This foot carries a robot arm in a dusty hall; 300 a year. Heights are from the floor, radii from the vertical axis. It bolts down with M16 screws on a 290 mm square. A hollow reducer's fixed carrier, 210 mm across, rests at height 130 on twelve M12 screws (circle 170) from below, with a 10 mm clocking pin at radius 85; its grease leaves at radius 68. Its turning case, 292 across down to 175 with its screw heads, then 250, ends at 136; the turret begins at 205. A 24 mm pin under the turret's rear, to height 164 at radius 174, must meet M6-studded buffers, 20 × 10, after 166° each way. Cables enter through a 196 × 134 plate (six M5), 262 behind the axis, centred at 90, circle once below the carrier and rise through it. Two 10 mm floor pins stand beside each M16 screw, 31 mm from it. A 6 mm gauge pin, pushed up through the stop, enters the turret at radius 174 in front and sets its zero. An M4 screw inside the cable entry earths the foot. Loads: 3.3 kN·m tilting, 2.25 twisting, 42 kN at the stop.

The shape is a drum with a floor for the reducer, open below so that cables and deck screws can be reached. I cast it in ductile iron, because the stop takes a blow and must not crack. It is sand-cast upright on one large core, with a drum wall of 7 to 11 mm. The stop overhangs the drum by 23 mm and would lock in the sand, so a small side core shapes the space under it.

The deck is 17 mm thick under the carrier, with a 4 mm deep seat that centres it. Four feet, 30 mm high, carry the floor bolts; with the arm over a corner, tilting puts 3,300 / 0.41 = 8.0 kN on one.

The stop is a cast block 40 mm wide. Half of it, a buffer and half the pin make 20 + 10 + 12 = 42 mm, which at radius 174 is 14°, so the pin stops at 166°. Above the buffers the block narrows to a 12 mm ridge, which leaves the pin free length to bend. A pad inside the wall ties the block to the deck.

A rib under the deck carries the grease to a plugged port in the side. A box at the rear takes the connector plate.

CAD program (FreeCAD, mm):

```python
"""Base."""

import math

import FreeCAD as App
import Part
from FreeCAD import Vector

DRAFT, BLEND = 1.5, 8
LEAD_IN = 0.5
PITCH = {4: 0.7, 5: 0.8, 6: 1}
CLEARANCE = {6: 6.6, 12: 13.5}
RING_PRESS = 0.02
CORD = 2
CORD_SQUEEZE = 0.4
GREASE_THREAD = (10, 1)  # diameter and pitch of the grease port's thread
ZERO_PIN = 6
UP, DOWN = Vector(0, 0, 1), Vector(0, 0, -1)
REDUCER_OUT, REDUCER_OUT_Z, REDUCER_SCREWS_PCD = 210, 75, 170
DOWEL_D, DOWEL_L, DOWEL_R = 10, 20, 85  # one half is pressed in, the other slides
BUFFER_M, BUFFER_STUD = 6, 10
BASE_R, BASE_WAIST, BASE_H, BASE_WALL, BASE_PARTING = 176, (159, 130), 202, 8, 22
FOOT_PITCH, FOOT_H, FOOT_TIP, FOOT_W, FOOT_HOLE, FOOT_PINS = 290, 30, 27, 84, 18, 31
NECK_W, BOX_W, BOX_X, BOX_Z = 158, 200, (200, 262), (20, 160)
BOX_MOUTH, BOX_STEP_X, NECK_ROOM_W = (164, 112), 212, 140
LUG_X, LUG_W, LUG_Z, LUG_BUFFER = -182, 40, (150, 199), (-170, 21)  # hard stop of axis 1, and the place and height of the buffer on each of its sides
LUG_EAVES, LUG_RIDGE_W = 182, 12  # above the buffers it falls back by 38 degrees, so that the stop dog keeps 24 mm to bend in
LUG_PAD, LUG_PAD_Z = (136, 90), 170  # a pad inside the wall ties it to the deck: its distance from the axis and its width, and its top
DOG_R = 174
TURRET_Z = 205
DECK_Z = TURRET_Z - REDUCER_OUT_Z
DECK_T, DECK_HOLE, DECK_UNDER_R = 17, 104, 102
BOX_MID_Z = sum(BOX_Z) / 2
FOOT_R = FOOT_PITCH / math.sqrt(2)
DRAIN_R, DRAIN_Y, DRAIN_Z, DRAIN_D, DRAIN_RIB, DRAIN_SEAL = 68, 162, 121, 6, 24, 12  # the lower grease port of axis 1 runs through a rib under the deck and up into the carrier


def circle(count, radius, z):
    """Spots on a bolt circle; it starts half a step from x."""
    angles = [math.radians((k + 0.5) * 360 / count) for k in range(count)]
    return [Vector(radius * math.cos(a), radius * math.sin(a), z) for a in angles]


def oblong(w, h, radius=0, u=0, v=0):
    return [(u + a * w / 2, v + b * h / 2, radius) for a, b in ((-1, -1), (1, -1), (1, 1), (-1, 1))]


def both_sides(half):
    return half + [(-u, v) for u, v in half[::-1]]


def outline(points, inset=0):
    """A closed wire through points (u, v); a third number rounds that corner. An inset moves all sides inward."""
    points = [(Vector(u, v, 0), sum(r)) for u, v, *r in points]
    turning = sum(a.x * b.y - a.y * b.x for (a, _), (b, _) in zip(points, points[1:] + points[:1]))
    if turning < 0:
        points.reverse()
    corners = []
    for k, (spot, radius) in enumerate(points):
        a = (spot - points[k - 1][0]).normalize()
        b = (points[(k + 1) % len(points)][0] - spot).normalize()
        spot = spot + Vector(-a.y - b.y, a.x + b.x, 0) * (inset / (1 + a.dot(b)))
        if radius:
            radius -= inset if a.cross(b).z > 0 else -inset
            half = a.getAngle(b) / 2
            reach = radius * math.tan(half)
            middle = spot + (b - a).normalize() * (radius / math.cos(half) - radius)
            corners.append((spot - a * reach, middle, spot + b * reach))
        else:
            corners.append((spot,))
    edges = []
    for k, corner in enumerate(corners):
        if len(corner) == 3:
            edges.append(Part.Arc(*corner).toShape())
        edges.append(Part.LineSegment(corner[-1], corners[(k + 1) % len(corners)][0]).toShape())
    return Part.Wire(edges)


def spin(profile):
    """Revolves a profile (radius, height, corner radius) about z."""
    sketch = Part.Face(outline(profile)).rotated(Vector(), Vector(1, 0, 0), 90)
    return sketch.revolve(Vector(), UP, 360)


def drawn(points, z, length, draft=DRAFT):
    """Extrudes an outline at a height with draft; a negative length goes down."""
    inset = abs(length) * math.tan(math.radians(draft))
    near = outline(points).translated(Vector(0, 0, z))
    far = outline(points, inset).translated(Vector(0, 0, z + length))
    return Part.makeLoft([near, far], True, True)


def drawn_both(points, ahead, behind, draft=DRAFT):
    """Extrudes an outline on the parting into both halves of the mould."""
    return [drawn(points, BASE_PARTING, ahead, draft), drawn(points, BASE_PARTING, -behind, draft)]


def along_x(points, x0, x1):
    """Extrudes an outline (y, z) from x0 to x1."""
    sketch = Part.Face(outline(points)).rotated(Vector(), Vector(1, 1, 1), 120)
    return sketch.translated(Vector(x0, 0, 0)).extrude(Vector(x1 - x0, 0, 0))


def drill(spots, d, depth, way=DOWN):
    return [Part.makeCylinder(d / 2, depth, spot, way) for spot in spots]


def tap(spots, d, depth, way):
    """Blind threads, drilled three pitches deeper."""
    pitch = PITCH[d]
    threads = drill(spots, d, depth, way)
    cores = drill(spots, d - pitch, depth + 3 * pitch, way)
    return [thread.fuse(core).removeSplitter() for thread, core in zip(threads, cores)]


def base_skin():
    waist_r, waist_z = BASE_WAIST
    body = spin([(0, 0), (BASE_R - 0.5, 0), (BASE_R, BASE_PARTING), (waist_r, waist_z, 150), (waist_r - 1.5, BASE_H, 2), (0, BASE_H)])
    foot = [(BASE_R - 30, -FOOT_W / 2 - 16, 2), (FOOT_R + FOOT_TIP, -FOOT_W / 2, 14), (FOOT_R + FOOT_TIP, FOOT_W / 2, 14), (BASE_R - 30, FOOT_W / 2 + 16, 2)]
    feet = []
    for angle in range(45, 360, 90):
        feet += [half.rotated(Vector(), UP, angle) for half in drawn_both(foot, FOOT_H - BASE_PARTING, BASE_PARTING)]
    skin = body.fuse(feet).removeSplitter()

    # the inside corners between the feet and the body
    roots = []
    for edge in skin.Edges:
        ends = edge.Vertexes
        on_body = all(math.hypot(v.X, v.Y) < BASE_R + 1 and abs(v.Y) > 1 and v.Z < FOOT_H + 1 for v in ends)
        if on_body and (ends[0].Z > FOOT_H - 1 or abs(ends[0].Z - ends[-1].Z) > 1):
            roots.append(edge)
    skin = skin.makeFillet(BLEND, roots)

    neck, box, (x0, x1) = NECK_W / 2 + 2, BOX_W / 2 + 2, BOX_X
    side = [(85, neck + 45), (140, neck, 70), (x0 - 2, neck, 7), (x0 - 2, box, 9), (x1 + 8, box)]
    necks = drawn_both(side + [(x, -y, *r) for x, y, *r in side[::-1]], BOX_Z[1] - BASE_PARTING, BASE_PARTING - BOX_Z[0], 1.2)

    lug = drawn(oblong(2 * 30, LUG_W, 2, LUG_X + 30), LUG_Z[0], LUG_Z[1] - LUG_Z[0])
    gable = [(LUG_W / 2, LUG_Z[0]), (LUG_W / 2, LUG_EAVES - 1), (LUG_RIDGE_W / 2, LUG_Z[1])]
    lug = lug.common(along_x(both_sides(gable), LUG_X, LUG_X + 2 * 30))

    skin = skin.fuse(necks + [lug]).removeSplitter()
    return skin.cut(Part.makeBox(100, 400, 400, Vector(BOX_X[1], -200, -100)))


def base_rooms():
    """The cable room under the deck with its way to the connector box, and the well of reducer 1"""
    waist_r, under, rim = BASE_WAIST[0] - BASE_WALL, DECK_Z - DECK_T, BASE_WAIST[0] - 1.5 - BASE_WALL
    lower = spin([(0, 0), (BASE_R - BASE_WALL - 3, 0), (BASE_R - BASE_WALL - 3, BASE_PARTING + 10, 30), (waist_r + 1, under + 5, 10), (DECK_UNDER_R + 6, under + 5, 5), (DECK_UNDER_R, under), (DECK_HOLE / 2, under), (DECK_HOLE / 2, DECK_Z + 4), (0, DECK_Z + 4)])
    lower = lower.cut(Part.makeBox(DRAIN_RIB, BASE_R - DECK_UNDER_R, 10, Vector(-DRAIN_RIB / 2, DECK_UNDER_R - 2, under)))
    way = along_x(oblong(NECK_ROOM_W, 78, 10, 0, 70), 100, BOX_X[1])
    mouth = along_x(oblong(*BOX_MOUTH, 10, 0, BOX_MID_Z), BOX_STEP_X, BOX_X[1])
    neck = along_x(oblong(NECK_ROOM_W, BOX_MOUTH[1], 10, 0, BOX_MID_Z), 140, BOX_X[1])
    neck = neck.cut(Part.makeCylinder(BASE_WAIST[0] + 2, BASE_H))
    lower = lower.fuse([way, mouth, neck]).removeSplitter()

    well = spin([(0, DECK_Z + 4), (118, DECK_Z + 4), (122, DECK_Z - 1, 3), (rim - 1, DECK_Z - 1, 8), (rim + 1, BASE_H), (0, BASE_H)])
    well = well.cut(drawn(oblong(30, LUG_PAD[1], 6, -LUG_PAD[0] - 15), LUG_PAD_Z, DECK_Z - LUG_PAD_Z - 2, -DRAFT))
    return lower, well


def base_holes():
    foot_spots = circle(4, FOOT_R, FOOT_H)
    foot_dowels = [Vector(p.x - side * FOOT_PINS * p.y / FOOT_R, p.y + side * FOOT_PINS * p.x / FOOT_R, FOOT_H) for p in foot_spots for side in (1, -1)]
    holes = drill(foot_spots, FOOT_HOLE, FOOT_H)
    holes += drill(foot_spots, 32, 2)
    holes += drill(foot_dowels, 10, FOOT_H)

    # deck: screws and dowel of the reducer, drains of the well
    holes += drill(circle(12, REDUCER_SCREWS_PCD / 2, DECK_Z), CLEARANCE[12], DECK_T)
    holes += drill(circle(4, 264 / 2, DECK_Z), CLEARANCE[6], DECK_T)
    holes += drill([Vector(DOWEL_R, 0, DECK_Z)], DOWEL_D - RING_PRESS, DOWEL_L / 2)

    # connector box: cover plate and earth
    plate = [Vector(BOX_X[1], side * 90, BOX_MID_Z + z) for z in (-55, 0, 55) for side in (1, -1)]
    holes += tap(plate, 5, 11, Vector(-1, 0, 0))
    holes += tap([Vector(BOX_STEP_X, 75, 72)], 4, 6, Vector(-1, 0, 0))

    # lug: a buffer square to each drafted side, and the zero pin
    lean = math.tan(math.radians(DRAFT))
    x, height = LUG_BUFFER
    for side in (1, -1):
        spot = Vector(x, side * (LUG_W / 2 - height * lean), LUG_Z[0] + height)
        holes += tap([spot], BUFFER_M, BUFFER_STUD + 1, Vector(0, -side, -lean))
    holes += drill([Vector(-DOG_R, 0, LUG_Z[1])], ZERO_PIN, LUG_Z[1] - LUG_Z[0])

    # grease port
    d, depth = GREASE_THREAD[0] - GREASE_THREAD[1], DRAIN_Y - DRAIN_R + DRAIN_D / 2
    drain = spin([(0, 0), (d / 2, 0), (d / 2, depth), (0, depth + 0.3 * d)])
    holes.append(drain.rotated(Vector(), Vector(1, 0, 0), 90).translated(Vector(0, DRAIN_Y, DRAIN_Z)))
    holes += drill([Vector(0, DRAIN_Y, DRAIN_Z)], GREASE_THREAD[0], 13, Vector(0, -1, 0))
    holes += drill([Vector(0, DRAIN_R, DECK_Z)], DRAIN_D, DECK_Z - DRAIN_Z)
    holes += drill([Vector(0, DRAIN_R, DECK_Z)], DRAIN_SEAL, CORD - CORD_SQUEEZE)
    return holes


base = base_skin()
for room in base_rooms():
    base = base.cut(room)

# seat of the reducer, with its lead-in
seat_r, seat_top = REDUCER_OUT / 2, DECK_Z + 4
base = base.cut(spin([(0, seat_top), (seat_r + LEAD_IN, seat_top), (seat_r, seat_top - LEAD_IN), (seat_r, DECK_Z), (0, DECK_Z)]))
base = base.cut(base_holes())

result = base.removeSplitter()
Part.show(result)
```
